Customers will fix their work to this table, which slides under the needle of a desktop glue robot. It carries 8 kg of work and fixture, held with M4 screws at many places.

Datum: the table's middle, at its underside; x across the robot, y along the travel. It stands on two risers, 8 mm wide and 104 mm long, centred at x ±66, with M4 threads at y ±30. A fixed cover 120 mm wide runs 3 mm below the underside. The travel is 150 mm each way, and the table should not pass the rear of the base, 226 mm behind its middle position. The columns leave 464 mm across.

It is used indoors, with glue and solvent wiped off it daily. We need 300 a year.

With 150 mm of travel and 226 mm to the rear, half the depth can be 76 mm at most, so the table is 150 mm deep. I make it 210 mm wide, which overhangs the risers by 35 mm a side.

It is 6061 plate, milled on both faces so that work and risers meet flat surfaces, and anodised against wear and wiping. At 9 mm thick, even a strip only as wide as the risers are long bends 80 x 132³ / (48 x 69,000 x 6,320) = 0.009 mm under 80 N at its middle.

Four M4 screws sit in counterbores 4.5 mm deep, so their heads stay below the surface. The 24 work threads are on a 33 x 36 mm grid. Its columns at 49.5 and 82.5 mm fall on either side of the risers, so every thread can go right through. Over the cover, a screw may stand out less than 3 mm below.

CAD program (build123d, mm):

```python
"""Table."""

from collections import namedtuple
from build123d import *

COARSE = {3: 0.5, 4: 0.7, 5: 0.8, 6: 1.0, 8: 1.25, 10: 1.5, 12: 1.75}
CLEAR = {3: 3.4, 4: 4.5, 5: 5.5, 6: 6.6, 8: 8.5}
Y_CARRIAGE_W = 140
RISER_T = 8
TABLE, TABLE_R, TABLE_GRID, TABLE_SCREW_PITCH = (210, 150, 9), 8, (33, 36), 60
DOWN = (0, 0, -1)
CUT = Mode.SUBTRACT
BOTH = (-1, 1)
Holes = namedtuple("Holes", "spots way d depth pitch blind head sink ream runout", defaults=(0, False, None, 0, False, 2))


def clearance(spots, way, size, depth, head=None, sunk=False):
    """Through holes for screws of a size: plain, counterbored (head: diameter, depth) or countersunk for ISO 10642."""
    return Holes(spots, way, CLEAR[size], depth, head=head, sink=2.24 * size + 0.1 if sunk else 0)


def tapped(spots, way, size, depth, blind=False, runout=2):
    """Tapped holes; size is a metric coarse thread or (diameter, pitch). A blind one is drilled so many pitches deeper."""
    d, pitch = size if isinstance(size, tuple) else (size, COARSE[size])
    return Holes(spots, way, d, depth, pitch, blind, runout=runout)


def core_drill(holes):
    """Diameter and full depth of the drill for these holes."""
    if holes.ream:
        return round(holes.d - (0.5 if holes.d > 13 else 0.2), 1), holes.depth + 0.5 * holes.blind
    d = holes.d - holes.pitch
    return round(d * 2) / 2 if holes.pitch and d > 13 else round(d + 0.001, 1), holes.depth + holes.runout * holes.pitch * holes.blind


def drill(*tables):
    """Cuts tables of holes into the part being built."""
    for holes in (h for table in tables for h in table.values()):
        r = holes.d / 2
        if holes.head:
            rim = [(holes.head[0] / 2, 0), (holes.head[0] / 2, holes.head[1]), (r, holes.head[1])]
        else:
            rim = [(holes.sink / 2, 0), (r, holes.sink / 2 - r)] if holes.sink else [(r, 0)]
        end = [(r, holes.depth), (0, holes.depth)]
        if holes.blind:
            core, deep = core_drill(holes)
            step = [(r, holes.depth), (core / 2, holes.depth)] if holes.pitch or holes.ream else []
            end = [*step, (core / 2, deep), (0, deep + 0.3 * core)]
        tool = Solid.revolve(half_section([(0, 0), *rim, *end]), 360, Axis.Z)
        with Locations(*[facing(spot, holes.way) for spot in holes.spots]):
            add(tool, mode=CUT)


def facing(at, way, x=None):
    return Plane(origin=at, x_dir=x, z_dir=way).location


def half_section(profile):
    return Face(Wire.make_polygon([(r, 0, z) for r, z in profile]))


def corners(pitch, at=(0, 0)):
    return [(at[0] + i * pitch[0] / 2, at[1] + j * pitch[1] / 2) for i in BOTH for j in BOTH]


def level(spots, z):
    return [(x, y, z) for x, y in spots]


TABLE_SCREWS = (Y_CARRIAGE_W - RISER_T, TABLE_SCREW_PITCH)
TABLE_HOLES = dict(
    screws=clearance(level(corners(TABLE_SCREWS), TABLE[2]), DOWN, 4, TABLE[2], head=(8, 4.5)),
    grid=tapped([((i - 2.5) * TABLE_GRID[0], (j - 1.5) * TABLE_GRID[1], TABLE[2]) for j in range(4) for i in range(6)], DOWN, 4, TABLE[2]))

with BuildPart() as part:
    with BuildSketch():
        RectangleRounded(*TABLE[:2], TABLE_R)
    extrude(amount=TABLE[2])
    drill(TABLE_HOLES)

result = part.part
```
